- The soft end of a gripper finger that holds citrus fruit. Four fingers close round each fruit.
- Datum: the finger's flat end face and the gripper's axis. The fingers close in two facing pairs, and the middle plane of each lies 16 mm to the side of the axis; distances from the axis are taken along that plane.
- From the end face a tongue stands out 12 mm. It is 12 mm wide, and its faces lie 37 and 41 mm from the axis.
- The finger's foam lining follows a curve of 37 mm radius, centred on the axis 23 mm behind the end face. The tip must carry on that curve without an edge that marks the skin.
- The tip should reach in behind the fruit, to about 25 mm from the axis.
- Each tip bears up to 12 N.
- Sun, rain and juice; 40 a year, replaced when worn.

Nearly everything that matters here lies in one profile, so the tip can be cut flat from sheet. EPDM rubber 12 mm thick matches the tongue's width and stands sun, rain and juice, where natural rubber would crack in sun and ozone. Oil from the peel swells either, so a tip that has gone soft is changed too. A water jet cuts the outline without a tool; a laser would char and taper rubber this thick.

A slot 4 mm wide and 12 mm deep fits over the tongue. The two are glued, so the tongue takes the side load and the adhesive only keeps the tip on. Many adhesives hold poorly on EPDM, so it must be a cyanoacrylate sold for this rubber. The tip is 17 mm high, which leaves 5 mm of rubber beyond the tongue's end.

On the fruit's side it starts 25 mm from the axis, 12 mm inside the tongue, and so hooks in behind the fruit. Its lower corner is cut to the 37 mm curve and carries on from the foam. The two outer corners are rounded to 4 mm.

Both ends of the curve are rounded to 4 mm as well. Left plain, it would break off into the straight inner face with a sharp turn of 47°, 25 mm from the axis and 4.3 mm beyond the end face. The edge beside the foam, 29 mm from the axis, would turn by 52° and stand proud once the fruit presses the foam in. Both rounds lie in the profile, so the water jet cuts them, and they take at most 0.5 mm off the curve.

The flat cut leaves the long edges square, and with the finger 16 mm aside a round fruit bears on one of them. Both are therefore ground to a 2 mm radius before the tip is glued on. The rounding runs from the slot round the tip to its outer foot, and so spares the fruit beside it too.

The model, in build123d:

```python
"""Finger tip.

x runs outward from the gripper's axis and z along it, with the finger's end face at z = 203; y = 0 is the finger's middle.
"""

from build123d import *

FINGER_X = 26
FINGER_END = 203
TIP_L, TIP_W, TONGUE = 17, 12, (37, 41, 12)
FRUIT_Z = 180
CUP_R = 43
FINGER_PAD_T = 6
FRUIT_R, EDGE_R = 4, 2  # at both ends of the curve, and ground along both long edges


def outline(points, plane=Plane.XY, radius=0):
    """A polygon on a plane; a third number rounds that corner, radius rounds all the others."""
    with BuildSketch(plane) as sketch:
        Polygon(*[p[:2] for p in points], align=None)
        for p in points:
            if r := p[2] if len(p) > 2 else radius:
                fillet(sketch.vertices().sort_by_distance((p[0], p[1], 0))[0], r)
    return sketch.sketch


x0, x1, tongue = TONGUE
z = FINGER_END
with BuildPart() as tip:
    with BuildSketch(Plane.XZ):
        add(outline([(FINGER_X - 1, z), (x0, z), (x0, z + tongue), (x1, z + tongue), (x1, z), (x1 + 3, z), (x1 + 3, z + TIP_L, 4), (FINGER_X - 1, z + TIP_L, 4)]))
        with Locations((0, FRUIT_Z)):
            Circle(CUP_R - FINGER_PAD_T, mode=Mode.SUBTRACT)
    extrude(amount=TIP_W / 2, both=True)
    fillet(tip.edges().filter_by(Axis.Y).sort_by_distance((FINGER_X - 1, 0, z))[:2], FRUIT_R)
    fillet(tip.edges().filter_by(Axis.Z).group_by(Axis.X)[0], EDGE_R)  # runs on from the slot round the tip to its outer foot

result = tip.part
```
